A Ø19.6 air piston runs in this part and ends its stroke against it, nominally 49.7 mm from the pinion axis, with 503 N at 8 bar; fitters move that end 0.7 mm inward or 0.6 mm outward by turning the part. From the same axis, the housing gives an M24 × 1 thread at 11.2 to 26 mm, with its Ø23 core hole running in to 8.6, a Ø25 seat to 42.3 and a Ø25.7 mouth to its face at 52.5, with air arriving at 44; outside, a clamp of 13.5 mm radius presses with 740 N between 52.5 and 56.5, a cover with a Ø25.4 hole limits travel at 57.8, and a cap piece with a Ø14 spigot and six M2 screws on a 10.6 mm radius holds a Ø13.6 absorber anvil that must rest at 51.7. The pinion's Ø22 teeth turn on an axis 17.5 mm to the side of the bore's. The piston's nose is Ø18 with a Ø10 pocket and a flat 6.3 mm from its axis, its seal edge stops at 46.6, and 3,000 parts are needed a year.

Bore and stop are one piece, so the seal keeps the same place in its bore each time the piston lands, whatever the setting. It is turned from 16MnCr5 and hardened all along its bore and on its stop face, with the threads left soft, for the sliding seal and the repeated landings.

The piston lands on a ring from Ø14 to about Ø17.4. With the flat on its nose that leaves some 67 mm², so 503 N gives 7.5 MPa.

One turn moves the stop 1 mm. The inner shoulder stands 0.7 mm off the housing, and the Ø27 head stands 0.6 mm below the cover's lip, so both limits are built in. The head also gives the clamp a plain rim to grip, away from the thread.

Air enters through four Ø1.3 holes, about 0.5 mm beyond the seal's edge. A Ø12 lip at 51.7 mm carries the anvil. O-rings on either side of the Ø23 waist keep the air in.

CAD program (CadQuery, mm):

```python
"""Stop sleeve."""

import math
import cadquery as cq

EDGE = 0.3  # broken edges
RAMP, RAMP_ANGLE = 0.35, 30  # the lead-in where a seal is pushed home
RAMP_SLOPE = math.tan(math.radians(RAMP_ANGLE))
DRILL_POINT = 140
SLIP = 0.04  # what a spigot is under its bore
SEAL_GROOVE_W, SEAL_GROOVE_H = 2, 1.2  # for a 1.5 cord at rest
MODULE = 1
TEETH = 20
PITCH_R = MODULE * TEETH / 2
SWING = 180
RACK_PER_DEGREE = math.radians(PITCH_R)
STROKE = SWING * RACK_PER_DEGREE
STOP_IN = 0.7
SEAT_D, SEAT_END = 25, 26  # sleeve seats; lengths along the bores count from the swivel axis
MOUTH_D = SEAT_D + 2 * RAMP
SLEEVE_THREAD_D = 24
PISTON_BORE = 20
NOSE_END = 34
ROD_PROUD = 2
SLEEVE_START, SLEEVE_NOSE_D, SLEEVE_THREAD_START, SLEEVE_THREAD_END, SLEEVE_RELIEF_D = 9.5, 21.6, 13, 23.5, 22.6
SLEEVE_D, SLEEVE_MOUTH_D = SEAT_D - SLIP, MOUTH_D - SLIP
SLEEVE_SEAL_AT = 37.5
SLEEVE_GROOVE_D = SEAT_D - 2 * SEAL_GROOVE_H
MOUTH_SEAL_AT = 49
MOUTH_GROOVE_D = MOUTH_D - 2 * SEAL_GROOVE_H
WAIST_D, WAIST_START, WAIST_END = 23, 41, 48.4  # the air runs round the waist
STOP_SHOULDER = SEAT_END + STOP_IN
STOP_NOSE_EDGE = 0.2  # clears the pinion's teeth with the stop screwed in
STOP_FACE, STOP_BORE = STROKE / 2 + NOSE_END, 14
STOP_LIP_D, STOP_LIP_END = 12, STOP_FACE + ROD_PROUD  # the absorber's anvil lands on it before the absorber can bottom
STOP_RELIEF_D, STOP_RELIEF_AT = 20.5, 47.1
AIR_HOLE_D, AIR_HOLE_AT, AIR_HOLES = 1.3, 47.7, 4
HEAD_D, HEAD_START, HEAD_SHOULDER = 27, 53.3, 57.2  # the clamp shell bears on it, and the adjuster cover keeps it in
HEAD_NECK_D, HEAD_END = 25.2, 59.8
COLLAR_SCREW_R = 10.6
COLLAR_SCREWS = 6
COLLAR_TAPPED_D, COLLAR_PITCH, COLLAR_THREAD, COLLAR_DEPTH = 2, 0.4, 4.3, 5.2  # size, pitch, depth of the thread and of its drilling


def turned(points):
    """A turned shape, from its (diameter, z) corners."""
    return (
        cq.Workplane("XZ")
        .polyline([(d / 2, z) for d, z in points])
        .close()
        .revolve(360, (0, 0, 0), (0, 1, 0))
    )


def groove(d, floor_d, start, width):
    """The four corners of a turned groove."""
    return [(d, start), (floor_d, start), (floor_d, start + width), (d, start + width)]


def point_length(d, point=DRILL_POINT):
    return d / 2 / math.tan(math.radians(point / 2))


STOP_OUTLINE = [
    (SLEEVE_NOSE_D - 2 * STOP_NOSE_EDGE, SLEEVE_START), (SLEEVE_NOSE_D, SLEEVE_START + STOP_NOSE_EDGE),
    (SLEEVE_NOSE_D, SLEEVE_THREAD_START), (SLEEVE_RELIEF_D, SLEEVE_THREAD_START),
    (SLEEVE_THREAD_D, SLEEVE_THREAD_START + 0.7), (SLEEVE_THREAD_D, SLEEVE_THREAD_END),
    (SLEEVE_RELIEF_D, SLEEVE_THREAD_END), (SLEEVE_RELIEF_D, STOP_SHOULDER), (SLEEVE_D, STOP_SHOULDER),
    *groove(SLEEVE_D, SLEEVE_GROOVE_D, SLEEVE_SEAL_AT, SEAL_GROOVE_W), (SLEEVE_D, WAIST_START), (WAIST_D, WAIST_START),
    (WAIST_D, WAIST_END), (SLEEVE_MOUTH_D, WAIST_END), *groove(SLEEVE_MOUTH_D, MOUTH_GROOVE_D, MOUTH_SEAL_AT, SEAL_GROOVE_W),
    (SLEEVE_MOUTH_D, HEAD_START), (HEAD_D, HEAD_START), (HEAD_D, HEAD_SHOULDER - EDGE), (HEAD_D - 2 * EDGE, HEAD_SHOULDER),
    (HEAD_NECK_D, HEAD_SHOULDER), (HEAD_NECK_D, HEAD_END - EDGE), (HEAD_NECK_D - 2 * EDGE, HEAD_END)]
STOP_MOUTH = [(STOP_BORE + 2 * RAMP, HEAD_END), (STOP_BORE, HEAD_END - RAMP / RAMP_SLOPE), (STOP_BORE, STOP_LIP_END)]
STOP_LIP = [(STOP_LIP_D, STOP_LIP_END), (STOP_LIP_D, STOP_FACE + (STOP_BORE - STOP_LIP_D) / 2), (STOP_BORE, STOP_FACE)]
STOP_RELIEF = [(STOP_RELIEF_D, STOP_FACE), (STOP_RELIEF_D, STOP_RELIEF_AT), (PISTON_BORE, STOP_RELIEF_AT)]
SLEEVE_MOUTH = [(PISTON_BORE, SLEEVE_START + 0.7), (PISTON_BORE + 0.8, SLEEVE_START)]  # 30 degrees, for the piston seal

sleeve = turned(STOP_OUTLINE + STOP_MOUTH + STOP_LIP + STOP_RELIEF + SLEEVE_MOUTH)

air_hole = cq.Workplane("YZ", origin=(0, 0, AIR_HOLE_AT)).circle(AIR_HOLE_D / 2).extrude(SEAT_D / 2)
for k in range(AIR_HOLES):
    sleeve = sleeve.cut(air_hole.rotate((0, 0, 0), (0, 0, 1), k * 360 / AIR_HOLES))

# What a drill, and a tap after it, take out below z = 0
drill_d = COLLAR_TAPPED_D - COLLAR_PITCH
tapped_hole = turned([
    (0, 0), (COLLAR_TAPPED_D, 0), (COLLAR_TAPPED_D, -COLLAR_THREAD), (drill_d, -COLLAR_THREAD),
    (drill_d, -COLLAR_DEPTH), (0, -COLLAR_DEPTH - point_length(drill_d))]).val()
collar_holes = (
    cq.Workplane("XY", origin=(0, 0, HEAD_END))
    .polarArray(COLLAR_SCREW_R, 0, 360, COLLAR_SCREWS)
    .eachpoint(lambda loc: tapped_hole.moved(loc))
)

result = sleeve.cut(collar_holes)
```
